Each driven wheel of a 114 kg patrol robot bolts to this part, which sits on a 25 mm axle. The axle's 30 mm shoulder is zero, with a fixed bearing housing ending 1 mm behind it. The axle ends at 30.5 mm, with an M10 thread for a 35 mm end washer. Its key is 8 mm wide and 28 mm long, round-ended, and stands 3 mm proud. The wheel's mounting face lies at 19 mm; it has a 56 mm centre bore and four M10 bolts on a 96 mm circle, which reach 11 mm past that face. Peak torque is 50 N m, and kerbs load the wheel with 1.2 kN. Rain and road salt reach it. The yearly need is 300.

Torque goes through the key, and that decides the material. 50 N m at 12.5 mm radius is 4,000 N on 3 × 20 mm of straight key flank, or 67 MPa. C45 steel takes this with a wide margin. Zinc plating protects it.

The hub is turned from both sides, with the keyway broached. It is 31 mm long, 0.5 mm more than the axle reaches, so the end washer clamps the hub against the shoulder and not the axle's end.

A flange 118 mm across and 10 mm thick carries the wheel. Its back lies 9 mm out from the shoulder, which leaves 10 mm to the housing. Four M10 threads run through it and give the bolts one diameter of grip. A 55.9 mm pilot, 5 mm long, centres the wheel and backs up the bolts, whose clamping passes the torque by friction.

The model, in FreeCAD:

```python
"""Wheel hub. z runs outward along the axle, whose shoulder, the brief's zero, lies at z = 54."""

import math

import FreeCAD as App
import Part
from FreeCAD import Vector

HUB_KEYWAY = (8, 15.8)
WHEEL_PCD, WHEEL_PILOT = 96, 56
HUB_Z = 54
HUB_FACE = 73
HUB_PILOT_END = 78
HUB_END = 85


def circle(d, count, z=0, start=0):
    """Places on a pitch circle."""
    angles = [math.radians(start + 360 * k / count) for k in range(count)]
    return [Vector(d / 2 * math.cos(a), d / 2 * math.sin(a), z) for a in angles]


def drill(shape, places, d, depth):
    """Holes that go down from each place."""
    return shape.cut([Part.makeCylinder(d / 2, depth, p, Vector(0, 0, -1)) for p in places])


def turned(profile):
    """A body revolved about z from its (diameter, z) corners."""
    points = [Vector(d / 2, 0, z) for d, z in profile]
    half = Part.Face(Part.makePolygon(points + points[:1]))
    return half.revolve(Vector(0, 0, 0), Vector(0, 0, 1), 360)


def keyway(shape, size, low, high):
    """A DIN 6885 keyway on the +x side of a bore."""
    return shape.cut(Part.makeBox(size[1], size[0], high - low, Vector(0, -size[0] / 2, low)))


HUB_OUTSIDE = [(43, HUB_Z), (44, HUB_Z + 0.5), (44, HUB_FACE - 10), (117, HUB_FACE - 10), (118, HUB_FACE - 9.5), (118, HUB_FACE - 0.5), (117, HUB_FACE), (WHEEL_PILOT - 0.1, HUB_FACE), (WHEEL_PILOT - 0.1, HUB_PILOT_END - 1), (WHEEL_PILOT - 2.1, HUB_PILOT_END), (44, HUB_PILOT_END), (44, HUB_END - 0.5), (43, HUB_END)]
HUB_INSIDE = [(26, HUB_Z), (25, HUB_Z + 0.5), (25, HUB_END - 0.5), (26, HUB_END)]

hub = turned(HUB_OUTSIDE + HUB_INSIDE[::-1])
hub = keyway(hub, HUB_KEYWAY, HUB_Z, HUB_END)
hub = drill(hub, circle(WHEEL_PCD, 4, HUB_FACE, 38), 10, 10)

result = hub.removeSplitter()
Part.show(result)
```
